- Purpose: carry the nose or tail of a pool cleaner when its body rocks onto the floor.
- Datum: the axis of a fixed 3 mm stainless pin.
- The pin spans two lugs with 13.4 mm between their faces. The lugs reach about 5 mm from the axis; the hull comes within 14 mm of it.
- The cleaner also turns on the spot, which drags the contact sideways over a vinyl liner.
- Load: 12 N, half the cleaner's dry weight when it is set down on one end.
- Runs in chlorinated water with sand, without grease.
- Yearly need: 200,000.

I choose acetal because it runs on a steel pin with water as its only lubricant. At 12 N the bearing pressure is 12 / (3 × 12) = 0.3 MPa, so a plain bore is enough. It is 3.3 mm, loose enough to let fine sand through.

The roller is 17 mm across, so it stands about 3 mm proud of the lugs and they stay off the liner. At 12 mm wide it has about 1.4 mm of end play.

The tread is a barrel, 17 mm at the crown and 12.6 mm at the faces. When the cleaner turns on the spot, no sharp edge is dragged sideways across the vinyl.

It is injection moulded and parted at the crown. That line is the one that touches the liner, and flash on it would be a sharp edge, so the moulded rollers must be tumbled until none can be felt. Ring-shaped grooves from both faces leave a 2.4 mm web in the middle and keep thick plastic from sinking.

CAD program (build123d, mm):

```python
"""Roller."""

from build123d import *

ROLLER_D = 17
ROLLER_W = 12
ROLLER_PIN_D = 3


def turned(outline):
    """A body of revolution about z from points (radius, z)."""
    return Solid.revolve(Face(Wire.make_polygon([(r, 0, z) for r, z in outline])), 360, Axis.Z)


def bore(d, z0, z1, lead=0.4):
    """A bearing bore with a lead-in at both ends."""
    return turned([(0, z0), (d / 2 + lead, z0), (d / 2, z0 + lead), (d / 2, z1 - lead), (d / 2 + lead, z1), (0, z1)])


r, w = ROLLER_D / 2, ROLLER_W / 2
with BuildPart() as roller:
    with BuildSketch(Plane.XZ):
        with BuildLine():
            ThreePointArc((r - 2.2, -w), (r, 0), (r - 2.2, w))
            Polyline((r - 2.2, w), (0, w), (0, -w), (r - 2.2, -w))
        make_face()
    revolve(axis=Axis.Z)
    for side in (-1, 1):  # cored from both sides
        add(turned([(3.2, side * w), (5.2, side * w), (5, side * 1.2), (3.4, side * 1.2)]), mode=Mode.SUBTRACT)
    add(bore(ROLLER_PIN_D + 0.3, -w, w, 0.3), mode=Mode.SUBTRACT)

result = roller.part
```
